Customers lead hoses along a robot's forearm and need somewhere to fix them under the elbow's nose. Two bosses with M6 threads end in one plane there. Seen from the forearm's axis, one is 56 mm to one side and 83 mm below, the other 28 mm to the other side and 121 mm below. In that plane the round nose has a radius of 87.5 mm about the same axis. One hose bracket takes four M4 screws, on 22 × 18 mm; another takes two, 48 mm apart. A snagged hose may pull with 50 N along the forearm, up to 61 mm from the line between the bosses. The air is oily and dusty, and brackets get moved and scratch what they sit on. 1,500 a year.

Both bosses end in one plane, so a flat piece with no bend will do. It is laser cut from 2 mm stainless 304 and tumbled. Scratches from moved brackets then don't rust, and no paint is needed.

A pull of 50 N at 61 mm bends the plate along the line of its two screws. Only the bosses hold it there, by flat ends 14 mm across, so the bending gathers beside them. Two strips of that width have a section modulus of 18.7 mm³ together, and the pull is 54 mm from the ends' edges, so the stress is about 145 MPa, two thirds of what the sheet stands.

The upper edge slopes with the bosses and passes the nose with 1.5 mm to spare. Below, the plate runs on to 165 mm under the axis, which makes room for both brackets side by side: a group of four 4.5 mm holes and a row of two. Corners are rounded by 6 mm, so they don't cut a hose.

The model, in FreeCAD:

```python
"""Dress plate. x runs along the forearm and z up; the forearm's axis lies at y = 0, z = 175."""

import FreeCAD as App
import Part
from FreeCAD import Vector

CLEARANCE = {6: 6.6}


def grid(us, vs):
    return [(u, v) for u in us for v in vs]


PLATE_BOSSES, PLATE_BOSS_X = [(-56, 92), (28, 54)], 276
DRESS_PLATE = [(-68, 10), (30, 10), (40, 60), (-64, 106)]
CORNER_RADIUS = 6
THICKNESS = 2
DRESS_HOLES = [(CLEARANCE[6], PLATE_BOSSES), (4.5, grid((-48, -26), (36, 54)) + grid((-35, 13), [16]))]


def pad(corners, start, end):
    """Extrudes an outline."""
    points = [Vector(start, y, z) for y, z in corners]
    outline = Part.Face(Part.makePolygon(points + points[:1]))
    return outline.extrude(Vector(end - start, 0, 0))


def drill(shape, groups):
    """Cuts groups of holes."""
    tools = [Part.makeCylinder(d / 2, THICKNESS + 2, Vector(PLATE_BOSS_X - 1, y, z), Vector(1, 0, 0))
             for d, spots in groups for y, z in spots]
    return shape.cut(tools)


plate = pad(DRESS_PLATE, PLATE_BOSS_X, PLATE_BOSS_X + THICKNESS)
corner_edges = [e for e in plate.Edges if abs(e.CenterOfMass.x - PLATE_BOSS_X - THICKNESS / 2) < 1e-3]
plate = plate.makeFillet(CORNER_RADIUS, corner_edges)
plate = drill(plate, DRESS_HOLES)

result = plate
Part.show(result)
```
